The port bow plane of a submersible sticks out where a ship's fender could hit it. A guard rail must take the touch.

Datum: the hull's axis, at the middle of a 15 mm bracket plate; x outboard, y forward, z up.

- The bracket's top edge has a half-round seat for a 60 mm tube, open above and centred on x 1,400, z 272.
- A frame plate faces aft at y 1,450, with room to weld at x 865, z 200.
- The plane turns ±25° about a line at y 970, z 80. It spans x 1,110 to 1,545, and y 660 to 1,140; its aft edge rises to about z 215.
- A flat fender alongside must meet the guard before the plane.
- Pull by a swimmer: 1 kN anywhere.
- Sea water, down to 400 m.
- One a year.

A single bent tube links the two supports and bulges past the plane in between. The bracket's seat sets its diameter, 60 mm; I give it a 4 mm wall, in S355, which welds to hull brackets without fuss.

From the bracket it runs straight for 170 mm, then climbs outward to x 1,570, z 430. The straight there is 400 mm long, between corners. Its outer face lies at x 1,600, so a flat fender stops 55 mm short of the plane's tip. At z 430 the tube passes well above the plane's aft edge, even at full angle.

It then slants in and down to the frame plate at x 865. The plane's forward outer corner stays outside this slant: it is safe from a flat fender, but not from a post.

The tube's length between supports is about 2.0 m. As a straight pinned beam it would see 1,000 × 2,020 / 4 / 9,240 = 55 MPa.

The frame plate shuts the tube's forward end. With the aft end open, sea water that passes the crown would stand in the forward leg and rust the bare inside. So a disc, 56 mm across and 6 mm thick, is welded tight over the aft end, and the weld at the frame plate runs all round. The 4 MPa at 400 m then puts 4 × 30 / 4 = 30 MPa into the tube's wall, and 1.24 × 4 × (26 / 6)² = 93 MPa into the disc; S355 bears both.

CAD program (FreeCAD, mm):

```python
"""Port plane guard. Here x runs to starboard, so outboard is negative, and the middle of the bracket plate lies at y 5830."""

import math

import FreeCAD as App
import Part
from FreeCAD import Vector

FRAME_T = 20
BOW_FRAME_Y = 7290
RAIL_D, RAIL_WALL, RAIL_BEND, RAIL_X, RAIL_Z = 60, 4, 120, 1400, 272
DISC_D, DISC_T = 56, 6  # welded tight over the aft end, to keep the sea out
BOW_FACE = BOW_FRAME_Y + FRAME_T / 2
PLANE_GUARD = [(RAIL_X, 5760, RAIL_Z), (RAIL_X, 6000, RAIL_Z), (1570, 6350, 430), (1570, 6750, 430), (865, 7050, 200), (865, BOW_FACE - FRAME_T, 200)]


def handed(points, side):
    return [Vector(side * x, y, z) for x, y, z in points]


def rounded_path(points, radius):
    """A wire through the points, with an arc of the given radius at each corner."""
    edges = []
    start = points[0]
    for before, corner, after in zip(points, points[1:], points[2:]):
        d_in = (corner - before).normalize()
        d_out = (after - corner).normalize()
        half = d_in.getAngle(d_out) / 2
        setback = radius * math.tan(half)
        bend_start = corner - d_in * setback
        bend_end = corner + d_out * setback
        bend_mid = corner + (d_out - d_in).normalize() * (radius / math.cos(half) - radius)
        edges.append(Part.makeLine(start, bend_start))
        edges.append(Part.Arc(bend_start, bend_mid, bend_end).toShape())
        start = bend_end
    edges.append(Part.makeLine(start, points[-1]))
    return Part.Wire(edges)


points = handed(PLANE_GUARD, -1)
diameter = RAIL_D
wall = RAIL_WALL
radius = RAIL_BEND

path = rounded_path(points, radius)
along = points[1] - points[0]
outer = Part.Wire(Part.makeCircle(diameter / 2, points[0], along))
inner = Part.Wire(Part.makeCircle(diameter / 2 - wall, points[0], along))
tube = path.makePipeShell([outer], True, False).cut(path.makePipeShell([inner], True, False))
disc = Part.makeCylinder(DISC_D / 2, DISC_T, points[0], points[0] - points[1])

result = tube.fuse(disc).removeSplitter()
Part.show(result)
```
